- Three jobs on a fuse cutout: guide the swinging fuse holder into line, stop it from going too far back, and give a loadbreak tool a hook on either side.
- Holder: a round ferrule of 35 mm diameter that arrives from the front. Datum: its axis when closed.
- Guidance: 1 mm of play on each side when closed. The holder may arrive 10 mm off centre.
- Back stop: 1.5 mm behind the closed ferrule.
- Support: the lower edge of a steel bracket, 24 mm wide and 5 mm thick, stands 23 mm behind the datum, to be welded on.
- Tool: pulls forward on one hook with 200 N and must not slip off.
- Outdoors, live at line voltage; 20,000 a year.

One round rod can do all three jobs, so it is bent on a wire former from 8 mm S355, with six bends of one 10 mm centre-line radius.

The middle is the cross bar. Its front face stands 1.5 mm behind the ferrule and is the back stop. The two arms run forward 37 mm apart inside, which gives the 35 mm ferrule its 1 mm a side. Just past the ferrule's axis they begin to flare, to 68 mm, enough to catch a holder well off centre. Each end then turns up by 33 mm and leans back, so that a tool pulling forward settles into the crook.

The worst stress is in the cross bar beside the bracket. The tool pulls 38 mm off centre and the weld ends at 12 mm, so 200 N × 26 mm = 5.2 Nm, or 103 MPa. Rod and bracket are galvanised together after welding.

The part in FreeCAD (millimetres):

```python
"""Hook rod. The origin is the middle of the cross bar, 23 mm behind the closed ferrule's axis; x runs forward, z up."""

import math

import FreeCAD as App
import Part
from FreeCAD import Vector

FERRULE_D = 35
HOOK_D = 8
HOOK_R = 10
THROAT_PLAY = 1
THROAT_Y = (FERRULE_D + HOOK_D) / 2 + THROAT_PLAY
HOOK_SIDE = [(0, THROAT_Y, 0), (28, THROAT_Y, 2), (62, 38, 2), (51, 38, 35)]
HOOK_PATH = [(x, -y, z) for x, y, z in HOOK_SIDE[::-1]] + HOOK_SIDE


def fillet_polyline(points, radius):
    """Wire through the points, with an arc at each inner corner."""
    points = [Vector(*p) for p in points]
    edges = []
    start = points[0]
    for before, corner, after in zip(points, points[1:], points[2:]):
        u = (before - corner).normalize()
        v = (after - corner).normalize()
        half = u.getAngle(v) / 2
        setback = radius / math.tan(half)
        arc_start = corner + u * setback
        arc_middle = corner + (u + v).normalize() * (radius / math.sin(half) - radius)
        arc_end = corner + v * setback
        edges.append(Part.LineSegment(start, arc_start).toShape())
        edges.append(Part.Arc(arc_start, arc_middle, arc_end).toShape())
        start = arc_end
    edges.append(Part.LineSegment(start, points[-1]).toShape())
    return Part.Wire(edges)


middle = fillet_polyline(HOOK_PATH, HOOK_R)
rod_start = Vector(*HOOK_PATH[0])
rod_dir = Vector(*HOOK_PATH[1]) - rod_start
profile = Part.Wire(Part.makeCircle(HOOK_D / 2, rod_start, rod_dir))
rod = middle.makePipeShell([profile], True, False)

result = rod
Part.show(result)
```
